- Purpose: the fixed pivot of a cable wheel in a surgical forceps. The wheel carries fine gear teeth, which allow it hardly any side play.
- Datum: the face of the forceps' boss, 3.2 mm across. Depths run down from it.
- From the boss comes a shoulder screw, 2 h6 × M1.6. Its shoulder must place the pivot and take the side load.
- The wheel's top is 0.1 mm down, with a 3.3 mm bore. In that bore sits a bronze bush, 2.70 mm inside, from 0.25 to 2.0 mm down. Its upper face takes the thrust.
- A ring, 2.3 mm inside and 0.3 mm thick, is pressed on from below to keep the wheel on. The bush needs 0.05 mm of end play.
- The pivot must be held from below while the screw is tightened.
- A turning shaft passes 4.1 mm down.
- Load: 32 N sideways and 5.6 N of thrust toward the boss, greased, swinging 75° each way.
- Quantity: 30 a year.

The pivot has to run against bronze with almost no play, so it is stainless 420, turned, hardened and ground. The journal is 2.69 mm, 0.01 under the bush, and 1.8 mm long, which leaves the 0.05 mm of end play.

The head is 3.2 mm across and 0.25 mm thick. It lies in the wheel's bore with 0.05 mm all round and meets the boss, so the wheel stays 0.1 mm clear. Thrust on its ring is under 3 MPa.

A 2 mm pilot, 0.6 mm deep, takes the screw's shoulder. That leaves a 0.345 mm wall in the journal. M1.6 runs through the rest.

Below the journal a 2.32 mm spigot, 0.3 mm long, holds the ring by 0.02 mm of press against a shoulder. A slot across the foot, 0.5 mm wide and 0.25 mm deep, takes a screwdriver with a 0.4 × 2 mm blade. A slot of 0.4 mm would leave that blade no play to enter; this one leaves 0.1 mm.

The part in FreeCAD (millimetres):

```python
"""Wheel axle. Hardened and ground. The mesh's thrust holds the wheel's bush against its head.

Heights run up from the turning shaft's axis, so the boss's face is at 4.85 and the brief's depths run down from there.

The forceps' shoulder screw draws the head against a boss, which is no wider than the head and 0.4 high to clear the cable.
The screw's shoulder lies in the boss's reamed hole and in the pilot: it places the axle, and takes the side load.
A screwdriver in the slot holds the axle against the screw."""

import FreeCAD as App
import Part
from FreeCAD import Vector

GROUND_PLAY = 0.01
PRESS = 0.02
EDGE_BREAK = 0.04
FLANGE_T = 0.5
FLANGE_UNDER = 4.25
WHEEL_TOP = FLANGE_UNDER + FLANGE_T
WHEEL_BORE = 3.3  # ground H6 after hardening; it seats the bush, and the axle's head lies in it
COLLAR_RECESS_FLOOR = 2.85
WHEEL_BUSH_BORE = 2.7  # reamed H7 after pressing, and each axle is ground to suit its wheel
WHEEL_BUSH_TOP = 4.6
END_PLAY, RECESS_PLAY = 0.05, 0.1
STAND_OFF = 0.1  # of the axle's head over the wheel, which keeps the wheel off the forceps' boss
AXLE_D = WHEEL_BUSH_BORE - GROUND_PLAY
AXLE_HEAD_D, AXLE_TOP = WHEEL_BORE - RECESS_PLAY, WHEEL_TOP + STAND_OFF
AXLE_SHOULDER = COLLAR_RECESS_FLOOR - END_PLAY
AXLE_COLLAR_BORE = 2.3
AXLE_COLLAR_T = 0.3
AXLE_SPIGOT_D, AXLE_FOOT = AXLE_COLLAR_BORE + PRESS, AXLE_SHOULDER - AXLE_COLLAR_T
PILOT_D, PILOT_L = 2, 0.6  # H7, for a precision shoulder screw 2 h6 x M1.6
SLOT_W, SLOT_DEPTH = 0.5, 0.25  # ISO 2380 blade 0.4 x 2, with 0.1 of play to enter
THREAD_D = 1.6

profile = [
    (THREAD_D / 2, AXLE_FOOT),
    (AXLE_SPIGOT_D / 2 - EDGE_BREAK, AXLE_FOOT),
    (AXLE_SPIGOT_D / 2, AXLE_FOOT + EDGE_BREAK),
    (AXLE_SPIGOT_D / 2, AXLE_SHOULDER),
    (AXLE_D / 2, AXLE_SHOULDER),
    (AXLE_D / 2, WHEEL_BUSH_TOP),
    (AXLE_HEAD_D / 2, WHEEL_BUSH_TOP),
    (AXLE_HEAD_D / 2, AXLE_TOP),
    (PILOT_D / 2 + EDGE_BREAK, AXLE_TOP),
    (PILOT_D / 2, AXLE_TOP - EDGE_BREAK),
    (PILOT_D / 2, AXLE_TOP - PILOT_L),
    (THREAD_D / 2, AXLE_TOP - PILOT_L),
]
points = [Vector(r, 0, z) for r, z in profile]
axle = Part.Face(Part.makePolygon(points + points[:1])).revolve(Vector(0, 0, 0), Vector(0, 0, 1), 360)

slot = Part.makeBox(AXLE_HEAD_D, SLOT_W, SLOT_DEPTH, Vector(-AXLE_HEAD_D / 2, -SLOT_W / 2, AXLE_FOOT))
axle = axle.cut(slot)

result = axle
Part.show(result)
```
